This is the front half of a small tilting camera housing on a drone's nose. Datum: centre of the tilt axis; x along it, y up, z forward.

It meets the rear half at z=0, where the outline is 24.4 × 18.6 mm. The rear half brings two 1.2 mm screws, reaching z=3, at (−9.2, 6.3) and (8.9, −5.9). Fixed 5 mm axles enter from both sides as far as x=±10.9, and the housing turns 90° on them. A servo fills x −3.4 to 10.6, y ±3.1, up to z=3.

Hold a camera module 8 × 8 × 2.5 mm, its front at z=6.4 and centre at (0, −0.7), with its picture level. Its lens barrel is 5.4 mm across and 2.2 mm long. In front goes a 1 mm clear pane, 0.1 mm smaller all round than the outline with corners at (−10.9, 3), (6.6, 3), (9.4, −4.6), (6, −8), (−9, −8) and (−10.9, −6.1).

Stay within 15 mm of the tilt axis. We need 200,000 a year.

A level picture and a free tilt matter most here. I mould the half in ABS, which takes self-tapping screws directly. Parting it through the tilt axis lets the 5.25 mm axle bore be shared by both halves, so the bore needs no side pins in the mould.

The side walls are 1.2 mm. The front reaches z=9.8, which leaves 1 mm behind the pane's 1 mm deep seat. A 0.6 mm ledge round the seat takes the adhesive. Inside it, a shallow hood narrows to the lens, and the barrel passes a 5.6 mm hole.

Two ribs stand about 0.04 mm off the module's sides and set its horizon. They end at z=4.6, clear of the servo. The two screw bosses have 0.95 mm pilot holes 3.8 mm deep, so the screws don't bottom. The front's upper corner swings at about 13 mm, inside the 15 mm limit.

CAD program (build123d, mm):

```python
"""Camera front."""

import math
from build123d import *

WALL = 1.0
STOUT = 1.2
DRAFT = 1.0
SMALL, LARGE = 1.2, 1.4  # self-tapping screws
PILOT = {SMALL: 0.95, LARGE: 1.1}
SUNK_BOSS = 4.5
CAMERA = (24.4, 18.6)
CAMERA_CORNER = 2.8
CAMERA_CHIN = 2.7
CAMERA_FRONT = 9.8
CAMERA_SCREWS = ((-9.2, 6.3), (8.9, -5.9))
PANE = ((-10.9, 3), (6.6, 3), (9.4, -4.6), (6, -8), (-9, -8), (-10.9, -6.1))
FUNNEL_FLOOR, LENS_AT, LENS_BARREL, MODULE_SIZE = 7.4, (0, -0.7), 5.4, 8
AXLE = 5


def tan(degrees):
    return math.tan(math.radians(degrees))


def cut(*tools):
    add(list(tools), mode=Mode.SUBTRACT)


def both(solid):
    """A feature and its twin on the right side."""
    return [solid, solid.mirror(Plane.YZ)]


def outline(points, plane=Plane.XY):
    """A polygon; a third number rounds that corner."""
    face = Face(Wire.make_polygon([plane.from_local_coords(p[:2]) for p in points]))
    for u, v, radius in (p for p in points if len(p) == 3):
        face = face.fillet_2d(radius, [face.vertices().sort_by_distance(plane.from_local_coords((u, v)))[0]])
    return face


def boss(at, d, z0, z1, draft=DRAFT, plane=Plane.XY):
    """A round boss or hole, d across at z0, that narrows toward z1."""
    base = Plane(plane.from_local_coords((*at, z0)), x_dir=plane.x_dir, z_dir=plane.z_dir * math.copysign(1, z1 - z0))
    high = abs(z1 - z0)
    return Solid.make_cone(d / 2, d / 2 - high * tan(draft), high, base) if draft else Solid.make_cylinder(d / 2, high, base)


def rib(x, y, z, draft=0.0):
    """A rib or pocket over the ranges x and y at z[0], that narrows toward z[1]."""
    (x0, x1), (y0, y1), high = sorted(x), sorted(y), abs(z[1] - z[0])
    if not draft:
        return Solid.make_box(x1 - x0, y1 - y0, high, Plane((x0, y0, min(z))))
    k = high * tan(draft)
    with BuildPart() as part:
        loft([outline([(x0 + e, y0 + e), (x1 - e, y0 + e), (x1 - e, y1 - e), (x0 + e, y1 - e)], Plane.XY.offset(h)) for e, h in zip((0, k), z)], ruled=True)
    return part.part


def rounded(size, corner, z, at=(0, 0)):
    with BuildSketch(Plane.XY.offset(z)) as sketch:
        with Locations(at):
            RectangleRounded(*size, corner)
    return sketch.sketch


def camera_tub(inset, z):
    """Its upper corners are round and its lower ones bevelled."""
    def section(e, height):
        x, y, chin = CAMERA[0] / 2 - e, CAMERA[1] / 2 - e, CAMERA_CHIN - 0.6 * e
        with BuildSketch(Plane.XY.offset(height)) as sketch:
            Rectangle(2 * x, 2 * y)
            chamfer(sketch.vertices().group_by(Axis.Y)[0], chin)
            fillet(sketch.vertices().group_by(Axis.Y)[-1], CAMERA_CORNER - e)
        return sketch.sketch

    with BuildPart() as part:
        loft([section(inset, 0), section(inset + abs(z) * tan(DRAFT), z)], ruled=True)
    return part.part


def pane_outline(inset, z):
    return Face(outline(PANE, Plane.XY.offset(z)).outer_wire().offset_2d(-inset, Kind.INTERSECTION) if inset else outline(PANE, Plane.XY.offset(z)).outer_wire())


def funnel(inset):
    """The hood round the lens; with an inset, its back."""
    k, (x, y) = 0.95 * inset, LENS_AT
    throat = [(x - 5.5 - k, y + 3 + k), (x + 3.1 + k, y + 3 + k), (x + 4.3 + k, y - 2.6), (x + 3 + k, y - 4 - k), (x - 4.9 - k, y - 4 - k), (x - 5.5 - k, y - 3.4 - k)]
    with BuildPart() as part:
        loft([outline(throat, Plane.XY.offset(FUNNEL_FLOOR - inset)), pane_outline(0.6 - k, CAMERA_FRONT - WALL - inset)], ruled=True)
    return part.part


def axle_bore():
    return boss((0, 0), AXLE + 0.25, -20, 20, 0, Plane.YZ)


inner = CAMERA_FRONT - 2 * WALL
with BuildPart() as front:
    add(camera_tub(0, CAMERA_FRONT))
    chamfer(front.edges().group_by(Axis.Z)[-1], 0.3)
    cut(camera_tub(STOUT, inner) - funnel(WALL))
    add([boss(at, SUNK_BOSS - 0.2, 0, inner + 0.5, -0.6) & camera_tub(WALL / 2, CAMERA_FRONT) for at in CAMERA_SCREWS])
    # ribs on both sides of the camera module set its horizon
    add(both(rib((MODULE_SIZE / 2 + 0.02, MODULE_SIZE / 2 + STOUT), (LENS_AT[1] - 3.6, LENS_AT[1] + 3.6), (inner + 0.5, FUNNEL_FLOOR - 2.8), 0.5)))
    extrude(pane_outline(0, CAMERA_FRONT), amount=WALL, dir=(0, 0, -1), mode=Mode.SUBTRACT)
    extrude(rounded((16.2, 3.6), 0.8, CAMERA_FRONT, (-2.6, 6)), amount=-0.7, mode=Mode.SUBTRACT)
    cut(funnel(0), boss(LENS_AT, LENS_BARREL + 0.2, 5, CAMERA_FRONT, 0))
    cut(axle_bore(), *(boss(at, PILOT[SMALL], 0, 3.8, 0) for at in CAMERA_SCREWS))

result = front.part
```
